Close the underside of a small outdoor servo, keep splashes out and hold its board and lead in place; 100,000 are needed a year.
With z from the base and x from the cable end, the case above has its rim at z 3.55, outline 40.5 × 20 mm with 1.2 mm corners, walls 1.3 mm, screw posts of 2 mm radius at x = 2.5 and 38, y = ±7.4, and a partition at x = 25.5; the rim's outer edge is stepped back 0.85 mm over its lowest 0.55 mm for a gasket of 0.7 mm rubber cord, which the cover must press; the motor's tail (14 mm across, under a 16 mm can that starts at z 4.3, axis at x = 30.7) reaches z 2.3 and its tags z 1.3.
Screws with 3.5 × 1.2 mm heads and 1.6 mm plain shanks, each with a 1.5 × 0.5 O-ring, seat at z 1.8; a 7 × 17 × 1.5 mm foam pad centred at x = 13 must be pressed against a board at z 6.2; and a rubber grommet on the lead's axis at z 2.2 has a neck for a 6 mm notch and a flange 8 mm wide and 0.9 mm thick.

The motor's tags come down to 1.3 mm above the base, which sets the floor at 1.1 mm. I mould the cover in PA6-GF30: stiff enough to press evenly on the seam, and all the small features come out of the tool.

A 1 mm lip enters the case with 0.1 mm play and stops short of the partition, so it stays clear of the motor. A cross rib rises to z 5.1. That leaves 1.1 mm under the board for the 1.5 mm foam, which holds the board up without hard contact.

The screw heads lie in corner notches, 0.6 mm above the base plane, so the servo can stand flat. Each O-ring sits in a 2.4 mm bore around the 1.6 mm shank: a 0.4 mm gap for a 0.5 mm cord. The bore's mouth widens to 2.6 mm as a lead-in, still leaving the head 4.3 mm² to bear on.

For the lead there is a notch, a pocket for the flange, and two ribs behind it with a 4.4 mm gap for the wires. A push then ends in the ribs, and a pull in the wall.

The part in CadQuery (millimetres):

```python
"""Bottom cover. z runs up from the base; x = 0 is the servo's output axis, 10.5 mm in from the cable end, so the brief's x is 10.5 more."""

import math

import cadquery as cq

LENGTH, WIDTH, CORNER_R = 40.5, 20, 1.2
CABLE_END = -10.5
MIDDLE = CABLE_END + LENGTH / 2
WALL, DRAFT, INNER_R, ROOT_R = 1.3, 0.5, 0.6, 0.3
LOWER_SEAT = 3.55
LIP_H = 1
LIP_T = 0.8
LIP_PLAY = 0.1
LIP_CORNER_R = 0.35
LEAD_IN = 0.3
SCREW_X, SCREW_Y = 17.75, 7.4  # from the middle of the case
SCREWS = [(MIDDLE + i * SCREW_X, j * SCREW_Y) for i in (-1, 1) for j in (-1, 1)]
POST_R = 2
CLOSE_D = 2.1
RING_SEAT_D, RING_MOUTH_D, RING_SEAT_H = 2.4, 2.6, 0.75  # leaves the head 4.3 mm2, at 23 MPa from 0.05 N m over the thread-forming torque
HEAD_SEAT, NOTCH_R = 1.8, 1.9
FLOOR, BEVEL, BEVEL_H, BASE_EDGE_R = 1.1, 1.2, 3, 0.7
PARTITION_X = 15
PAD_X = 2.5
PAD_SEAT = 5.1
NECK_W = 6
FLANGE_W = 8
FLANGE_T = 0.9
GROMMET_IN, WIRE_GAP = WALL + FLANGE_T, 4.4  # the flange lies between the case's wall and two ribs
REACH = 2 * POST_R  # how far the squares over the case's corners run past the screws


def plan(z, inset=0):
    """The case's outline at a height, drawn in by inset."""
    outline = cq.Sketch().rect(LENGTH - 2 * inset, WIDTH - 2 * inset).vertices().fillet(CORNER_R).reset()
    return outline.moved(cq.Location((MIDDLE, 0, z)))


def room(z, inset, post_r, corner_r=INNER_R):
    """The inside of a shell: its outline drawn in, less the four screw posts."""
    square = 2 * post_r + REACH
    inside = (
        cq.Sketch()
        .rect(LENGTH - 2 * inset, WIDTH - 2 * inset)
        .rarray(2 * SCREW_X + REACH, 2 * SCREW_Y + REACH, 2, 2)
        .rect(square, square, mode="s")
        .reset()
        .vertices("not (>X or <X or >Y or <Y)")
        .fillet(post_r)
        .reset()
        .vertices(">X or <X or >Y or <Y")
        .fillet(corner_r)
        .reset()
    )
    return inside.moved(cq.Location((MIDDLE, 0, z)))


def spread(height):
    """How far a drafted side leans out over a height."""
    return abs(height) * math.tan(math.radians(DRAFT))


def drafted_block(x, z, length, width, height):
    """A block across the centre line: its sides lean out by the draft as they leave z."""
    lean = 2 * spread(height)
    return (
        cq.Workplane("XY", origin=(x, 0, z))
        .rect(length, width)
        .workplane(offset=height)
        .rect(length + lean, width + lean)
        .loft(ruled=True)
    )


lip_inset = WALL + LIP_PLAY
cover = (
    cq.Workplane("XY")
    .placeSketch(plan(0, BEVEL), plan(BEVEL_H))
    .loft(ruled=True)
    .faces("<Z")
    .edges()
    .fillet(BASE_EDGE_R)
    .union(cq.Workplane("XY").placeSketch(plan(BEVEL_H)).extrude(LOWER_SEAT - BEVEL_H))
)

# Lip that enters the middle case as far as the partition
lip_outline = (
    room(0, lip_inset, POST_R + LIP_PLAY)
    .push([(PARTITION_X - LIP_PLAY + LENGTH / 2, 0)])
    .rect(LENGTH, WIDTH, mode="s")
    .reset()
    .vertices(">X")
    .fillet(INNER_R)
    .reset()
)
lip = (
    cq.Workplane("XY", origin=(0, 0, LOWER_SEAT))
    .placeSketch(lip_outline)
    .extrude(LIP_H)
    .faces(">Z")
    .edges()
    .chamfer(LEAD_IN)
)
core_h = LOWER_SEAT + LIP_H
core_inset, core_post_r = WALL + LIP_T, POST_R + LIP_PLAY + LIP_T
lean = spread(core_h)
core = (
    cq.Workplane("XY")
    .placeSketch(
        room(FLOOR, core_inset, core_post_r, LIP_CORNER_R),
        room(FLOOR + core_h, core_inset - lean, core_post_r - lean, LIP_CORNER_R + lean),
    )
    .loft(ruled=True)
    .faces("<Z")
    .edges()
    .fillet(ROOT_R)
)
cover = cover.union(lip).cut(core)

# Rib under the board's pad
cover = cover.union(drafted_block(PAD_X, PAD_SEAT, LIP_T, WIDTH - 2 * lip_inset - LIP_T, FLOOR / 2 - PAD_SEAT))

# Corner notches, screw holes and the seats of their O-rings
notches = (
    cq.Workplane("XY", origin=(MIDDLE, 0, 0))
    .rarray(2 * SCREW_X + REACH, 2 * SCREW_Y + REACH, 2, 2)
    .rect(2 * NOTCH_R + REACH, 2 * NOTCH_R + REACH)
    .extrude(HEAD_SEAT)
    .edges("|Z")
    .fillet(NOTCH_R)
)
cover = cover.cut(notches)
screw_hole = (
    cq.Workplane("XZ")
    .polyline(
        [
            (0, 0),
            (RING_MOUTH_D / 2, 0),
            (RING_SEAT_D / 2, RING_SEAT_H / 3),
            (RING_SEAT_D / 2, RING_SEAT_H),
            (CLOSE_D / 2, RING_SEAT_H),
            (CLOSE_D / 2, LOWER_SEAT),
            (0, LOWER_SEAT),
        ]
    )
    .close()
    .revolve(360, (0, 0, 0), (0, 1, 0))
)
for x, y in SCREWS:
    cover = cover.cut(screw_hole.translate((x, y, HEAD_SEAT)))

# Two ribs back the grommet's flange
cover = cover.union(
    cq.Workplane("XY", origin=(CABLE_END + GROMMET_IN + LIP_T / 2 - LIP_PLAY, 0, FLOOR / 2)).box(
        LIP_T + 2 * LIP_PLAY, FLANGE_W + 2 * LIP_T, LOWER_SEAT - FLOOR / 2, centered=(True, True, False)
    )
)

# Notch for the grommet's neck, pocket for its flange, and the gap for the wires
cover = (
    cover.cut(drafted_block(CABLE_END, FLOOR, 2 * GROMMET_IN, NECK_W, LOWER_SEAT + LIP_H))
    .cut(drafted_block(CABLE_END + GROMMET_IN - FLANGE_T / 2, FLOOR, FLANGE_T, FLANGE_W, LOWER_SEAT + LIP_H))
    .cut(drafted_block(CABLE_END + GROMMET_IN, FLOOR, 3 * LIP_T, WIRE_GAP, LOWER_SEAT + LIP_H))
)

result = cover
```
